- This rail runs along the side of a wafer-coating cabinet, between two corner posts 1,140 mm apart. It parts the upper doors and panels from the lower ones.
- Datum: mid-length, underside, outer face. The openings end at heights 0 and 80.
- An upright below and another above, each 40 mm square, stand 160 toward the rear. The lower one brings an M8 screw in its top end, tightened with a 5 mm key from above before the upper one is set.
- A stud touches the inner face, 40 in from the outer one. Its M6 screw enters at 160, height 20, and reaches 30 mm deep.
- Each post offers a bracket on the inner face: M6, 28 from the rail's end, height 60. Beyond the rail's end the post has a visible rounded corner.
- Panels need M5 fixings along top, underside and outer face.
- People push the machine here: 300 N at mid-length.
- Clean room; 60 a year, for left and right sides.

Fixings are wanted on all four sides, so I use slotted 6063 profile, 40 x 80 mm, sawn to 1,140. Tapped bars and nuts sit anywhere in its slots, and only two cross holes remain to be drilled.

Both lie 160 mm from the middle. A 6.5 mm hole runs down through the full 80 mm, so that the key reaches the lower upright's screw. The other, 20 mm above the underside, is tapped M6 right across the rail. The stud can then stand on either side, and one piece serves left and right. The screw bites in two webs of 4.4 mm each.

The ends are sawn square and left untapped. Screws in them would need key holes through the posts' visible rounded corners, and the brackets avoid that.

A push of 300 N gives 300 x 1,140 / 4 = 86 N m. Over a section modulus of about 12,500 mm³ that is 7 MPa.

The model, in CadQuery:

```python
"""Waist rail, with y up and +z toward the rear. The origin is at mid-length, 40 above the underside and 20 in from the outer face."""

import cadquery as cq

DEPTH = 1300
CELL, POST = 40, 80
SLOT_MOUTH = 8.2
SLOT_LIP = 4.3
SLOT_WIDTH = 20
SLOT_DEPTH = 12.2
CORE_D = 6.8
KEY_HOLE = 6.5
OPEN_Y = DEPTH / 2 - POST
WAIST_Z = 806
WAIST_TOP = WAIST_Z + POST
MULLION_Y = 160
STUD_BOLTS_Z = (WAIST_Z + CELL / 2, WAIST_TOP + 60)

# Slotted aluminium section of 1 by 2 cells, along z and centred on the origin.
rail = (
    cq.Workplane("XY")
    .rect(CELL, POST)
    .extrude(OPEN_Y, both=True)
    .edges("|Z")
    .fillet(2)
    .faces(">Z")
    .workplane(origin=(0, 0, 0))
    .rarray(CELL, CELL, 1, 2)
    .hole(CORE_D)
    .faces(">Z")
    .workplane(origin=(0, 0, 0))
    .rect(CELL - 7, 14)
    .cutThruAll()
)

flank = [(SLOT_MOUTH / 2, 1), (SLOT_MOUTH / 2, -SLOT_LIP), (SLOT_WIDTH / 2, -SLOT_LIP), (SLOT_WIDTH / 2, -7), (4.8, -SLOT_DEPTH)]
slot = (
    cq.Workplane("XY")
    .polyline(flank[::-1] + [(-x, y) for x, y in flank])
    .close()
    .extrude(OPEN_Y, both=True)
)
slots = [(0, POST / 2, 0), (0, -POST / 2, 180)]
slots += [(s * CELL / 2, y, -90 * s) for y in (-CELL / 2, CELL / 2) for s in (-1, 1)]
for x, y, angle in slots:
    rail = rail.cut(slot.rotate((0, 0, 0), (0, 0, 1), angle).translate((x, y, 0)))

key_hole = cq.Workplane("XZ").center(0, MULLION_Y).circle(KEY_HOLE / 2).extrude(POST / 2, both=True)

# for the partition stud's bolt
bolt_hole = (
    cq.Workplane("YZ")
    .center(STUD_BOLTS_Z[0] - WAIST_Z - CELL, MULLION_Y)
    .circle(6 / 2)
    .extrude(CELL / 2, both=True)
)

result = rail.cut(key_hole).cut(bolt_hole)
```
